On a bonding machine's bridge, this part carries the vertical axis and a 5.2 kg transformer sideways. Datum: centre of the drive nut's housing; x along travel, y up, mm.

Behind it:
- four guide blocks, 34 high, their ball tracks 17.5 behind this part, centred at x 6 and 82, y ±50, M4 on 26 squares; the lower pair sets its alignment
- nut housing: M5 at x ±12, y ±23
- sensor dog: M5 at (44, 77)

In front:
- vertical axis: M5 at x −48 and 106, y −70 and 43; 6 mm press-fit dowels at x 104, y −52 and 73
- transformer, foot 104 × 138: M5 at x −160 and −80, y −76 and 48
- cable arm: M5 at x −127 and −99, y 73

The rear pieces are screwed on from the front, where the vertical axis then lies flat over them. The press pushes up with 500 N, 125 in front. 60 a year.

One flat plate does both jobs: 288 × 170 × 12 mm, milled from 6061-T6 and anodised. It reaches to x −174 so that the whole transformer foot is backed.

At the ball tracks the press load makes 500 × (125 + 12 + 17.5) = 77 N m. The guides, 100 mm apart, take that as 770 N per rail, so the plate mainly has to pass load from one screw group to the next.

All screws for the blocks, nut and dog are counterbored: 4.5 mm deep for M4, 5.5 mm for M5. Their heads disappear under the vertical axis and at least 6.5 mm of metal stays beneath them. The front pieces use M5 threads right through the 12 mm.

A shoulder 3 mm high runs along the rear, under the lower blocks. Pushing those two against it squares the plate to the rail; the upper pair follows. The dowel holes are reamed to 5.98 mm.

The part in CadQuery (millimetres):

```python
"""X saddle."""

import cadquery as cq

CLEAR = {3: 3.4, 4: 4.5, 5: 5.5, 6: 6.6, 8: 9, 10: 11}
CAP_HEAD = {3: 5.5, 4: 7, 5: 8.5, 6: 10, 8: 13, 10: 16}  # ISO 4762
DOWEL_SEAT = {6: 5.98, 8: 7.98, 12: 11.98}  # reamed for an m6 pin or bush, 0.01 to 0.035 tight
BEAM_Z = 1045
BASE_W = 170
LONG = 300
SHORT = 100
HOLD_X, HOLD_Y = {LONG: (60, 185, 310, 470), SHORT: (57, 170)}, 77
BASE_DOWEL_X, BASE_DOWEL_Y = {LONG: (75, 455), SHORT: (75, 200)}, -75
GUIDE_Y = 50
RUNNER_X, RUNNER_HOLES, RUNNER_W = (6, 82), 26, 34
DATUM_EDGE, SADDLE_EDGE_X = 3, (-12, 100)  # the rear shoulder's height and width, and its two ends along x
SADDLE_X = (-26, 114)
SADDLE_T = 12
HOUSING_HOLES = (12, 23)
DOG_X = 44
Z_MODULE_Z = 918
Z_ON_SADDLE = 29
X_SADDLE_END, TRANSFORMER_AT, TRANSFORMER_HOLES = -174, (-120, -14), (40, 62)
CHAIN_ARM_X, CHAIN_ARM_SCREWS = -113, (14, 73)


def both(value):
    return (-value, value)


def grid(xs, ys):
    """Every point that the coordinates give; each is one number or several."""
    xs, ys = (v if isinstance(v, (tuple, list, range)) else (v,) for v in (xs, ys))
    return [(x, y) for x in xs for y in ys]


def around(centres, offsets):
    return [(cx + x, cy + y) for cx, cy in centres for x, y in offsets]


RUNNER_SCREWS = around(grid(RUNNER_X, both(GUIDE_Y)), grid(both(RUNNER_HOLES / 2), both(RUNNER_HOLES / 2)))
NUT_SCREWS = grid(both(HOUSING_HOLES[0]), both(HOUSING_HOLES[1]))
SADDLE_EDGE_Y = (-GUIDE_Y - RUNNER_W / 2 - DATUM_EDGE, -GUIDE_Y - RUNNER_W / 2)

TRANSFORMER_SCREWS = around([TRANSFORMER_AT], grid(both(TRANSFORMER_HOLES[0]), both(TRANSFORMER_HOLES[1])))
ARM_SCREWS = grid([CHAIN_ARM_X + x for x in both(CHAIN_ARM_SCREWS[0])], CHAIN_ARM_SCREWS[1])
HOLD_SCREWS = grid([Z_ON_SADDLE + y for y in both(HOLD_Y)], [Z_MODULE_Z + x - BEAM_Z for x in HOLD_X[SHORT]])
DOWELS = grid(Z_ON_SADDLE - BASE_DOWEL_Y, [Z_MODULE_Z + x - BEAM_Z for x in BASE_DOWEL_X[SHORT]])

# x and y start from the middle of the nut housing, z from the plate's rear face, toward the front
plate = (
    cq.Workplane("XY")
    .center((X_SADDLE_END + SADDLE_X[1]) / 2, 0)
    .rect(SADDLE_X[1] - X_SADDLE_END, BASE_W)
    .extrude(SADDLE_T)
    .edges("|Z")
    .fillet(3)
)

# The rear shoulder
shoulder = (
    cq.Workplane("XY", origin=(SADDLE_EDGE_X[0], SADDLE_EDGE_Y[0], -DATUM_EDGE))
    .box(SADDLE_EDGE_X[1] - SADDLE_EDGE_X[0], DATUM_EDGE, DATUM_EDGE, centered=False)
)

result = (
    plate.union(shoulder)
    .faces(">Z")
    .workplane(origin=(0, 0, 0))
    .pushPoints(RUNNER_SCREWS)
    .cboreHole(CLEAR[4], CAP_HEAD[4] + 1, 4 + 0.5)
    .faces(">Z")
    .workplane(origin=(0, 0, 0))
    .pushPoints(NUT_SCREWS + [(DOG_X, HOLD_Y)])
    .cboreHole(CLEAR[5], CAP_HEAD[5] + 1, 5 + 0.5)
    .faces(">Z")
    .workplane(origin=(0, 0, 0))
    .pushPoints(HOLD_SCREWS + TRANSFORMER_SCREWS + ARM_SCREWS)
    .hole(5)
    .faces(">Z")
    .workplane(origin=(0, 0, 0))
    .pushPoints(DOWELS)
    .hole(DOWEL_SEAT[6])
)
```
